A ball bearing of 80 mm outside diameter and 18 mm width runs in an aluminium end plate that warms from 20 to 100 °C, and this ring must keep its seat round and tight. The plate offers an 88 mm bore, 17.8 mm deep from its shoulder to the hub's end. The bearing stands on the same shoulder, and a flat retainer must press on its outer ring from the open side, not on this part. The bearing passes on 2,250 N across the axis and 800 N along it. We need 4,000 a year.

Steel grows with the bearing, while aluminium would open away from it. S355 is enough, since the ring is only a seat, and it is turned from tube.

The outside is 88.1 mm, a 0.1 mm shrink fit. From 20 to 100 °C the aluminium outgrows the steel by about 88 × 80 × 9.4e-6 = 0.07 mm, so some 0.03 mm of grip is left.

That leaves a wall of 4 mm. The shrink closes the bore unevenly, so it is turned with stock and finished to 80 H6 once the ring sits in the plate. At 17.8 mm long it ends flush with the hub, and the bearing stands 0.2 mm proud for the retainer. Chamfers of 0.8 mm lead both fits in.

The part in FreeCAD (millimetres):

```python
"""Front bearing sleeve."""

import FreeCAD as App
import Part
from FreeCAD import Vector

LEAD_IN = 0.5
SLEEVE_PRESS = 0.1
FRONT_SLEEVE_D, NIP = 88, 0.2  # the bearing stands NIP proud of its steel sleeve and the hub, so that the retainer clamps it
FRONT_BEARING = (40, 80, 18)


def profile(points):
    """A half section through corners (radius, z), to be revolved about z."""
    corners = [Vector(r, 0, z) for r, z in points]
    return Part.Face(Part.makePolygon(corners + corners[:1]))


def ring_points(bore, d, z0, z1, edge=LEAD_IN):
    a, b = bore / 2, d / 2
    return [(a + edge, z0), (b - edge, z0), (b, z0 + edge), (b, z1 - edge), (b - edge, z1), (a + edge, z1), (a, z1 - edge), (a, z0 + edge)]


SLEEVE_LEAD_IN = 0.8
FRONT_SLEEVE = (FRONT_BEARING[1], FRONT_SLEEVE_D + SLEEVE_PRESS, FRONT_BEARING[2] - NIP)


def bearing_sleeve(bore, d, length):
    """Drawn with its finished bore. The shrink closes the bore unevenly, so it is turned with stock, which is not drawn, and finished to H6 once the sleeve sits in its casting."""
    return profile(ring_points(bore, d, 0, length, SLEEVE_LEAD_IN)).revolve(Vector(0, 0, 0), Vector(0, 0, 1), 360)


result = bearing_sleeve(*FRONT_SLEEVE)
Part.show(result)
```
